A cross shaft turns the two arms that lift a pipe crawler's camera. All distances run from the crawler's mid-plane, the same on both sides.
- Worm wheel: bronze hub out to 13.9 mm, bore 15, key 5 × 5.
- Bearings: 6902, from 14 to 21 mm. They slide onto the shaft at assembly.
- Lip seals for a 15 mm shaft: 23 to 30 mm.
- Plastic thrust washers, bore 15.1: from 30.3 to 34 mm, between the bearings' housings, which end at 30 mm, and the arms. They keep the shaft from sliding endways, with 0.3 mm of play a side.
- Arms: from 34 to 40 mm, with 10 mm square holes, both at the same angle. They must come off for service and be held against sliding outward; the space beyond is free.

Torque peaks at 23 N m, and one arm may have to carry all of it. Outside the seals there is sewage and grit. The shaft swings through 46° only. We need 200 a year.

Seal lips in gritty water need a hard track that doesn't rust, so the shaft is of stainless 420: turned, milled, hardened and ground. It is 14.99 mm all along, which lets bearings, seals and wheel slide on from the ends. On the way the seals' lips pass over the squares' corners, 14.03 mm across, and over the edge of the round behind them; left sharp and bare, these would cut them. So that edge has a polished chamfer of 0.3 mm, and at assembly a smooth tapered cap, 14.9 mm in diameter, covers each square until the seal is past it. The chamfer begins at 14.39 mm, below the cap's surface, so the lip meets a slope and no step.

Each end has a square of 9.92 mm, 0.08 under the arm's hole, so an arm goes on by hand. At 23 N m one square sees 23,000 / (0.208 × 9.92³) = 113 MPa, a little more round its tapped hole; hardened 420 stands several times that. The shoulder behind it stops the arm. The shaft ends 0.3 mm short of the arm's outer face, so a washer under an M5 screw clamps the arm and not the shaft.

The key is 22 mm long. It presses on the bronze hub with 23,000 / 7.5 / (22 × 2) = 70 MPa. The two squares line up, so both arms stand at one angle.

The part in CadQuery (millimetres):

```python
"""Lift shaft."""

import math
import cadquery as cq

PITCH = {5: 0.8}
ON_JOURNAL = 0.005
LINK_Y = 34
ARM_T = 6
ARM_SQUARE = 10
SQUARE_PLAY = 0.08
SEAL_CHAMFER = 0.3  # polished: the seals' lips pass over it, from a cap that covers the square
LIFT_KEY_L = 22
LIFT_JOURNAL = 15 / 2 - ON_JOURNAL


def point_of(d, angle=140):
    """Height of a drill's point."""
    return d / 2 / math.tan(math.radians(angle / 2))


def tapped(z, d, depth):
    """Thread at its major diameter, down from z; it has its tapping hole below it."""
    core, below = round(d - PITCH[d], 1), round(depth + 1.5 * PITCH[d] + 0.1, 2)
    return (
        cq.Workplane("XZ", origin=(0, 0, z))
        .polyline([
            (0, 0),
            (d / 2, 0),
            (d / 2, -depth),
            (core / 2, -depth),
            (core / 2, -below),
            (0, -below - point_of(core)),
        ])
        .close()
        .revolve(360, (0, 0), (0, 1))
    )


KEYS = {15: (5, 3)}  # DIN 6885: width, depth in the shaft
KEYSEAT_R = 1.6  # the keys are square-ended and bear over their whole length; the cutter runs on past them


def keyseat(d, z, length):
    width, deep = KEYS[d]
    return (
        cq.Workplane("YZ", origin=(d / 2 - deep, 0, z))
        .rect(width, length + 2 * KEYSEAT_R)
        .extrude(d / 2)
        .edges("|X")
        .fillet(KEYSEAT_R)
    )


end = LINK_Y + ARM_T - 0.3
square = ARM_SQUARE - SQUARE_PLAY
thread = tapped(end, 5, 12)

shaft = (
    cq.Workplane("XY")
    .circle(LIFT_JOURNAL)
    .extrude(LINK_Y, both=True)
    .edges("%CIRCLE")
    .chamfer(SEAL_CHAMFER)
    .union(cq.Workplane("XY").box(square, square, 2 * end))
    .cut(thread)
    .cut(thread.mirror("XY"))
    .cut(keyseat(15, 0, LIFT_KEY_L))
)

result = shaft
```
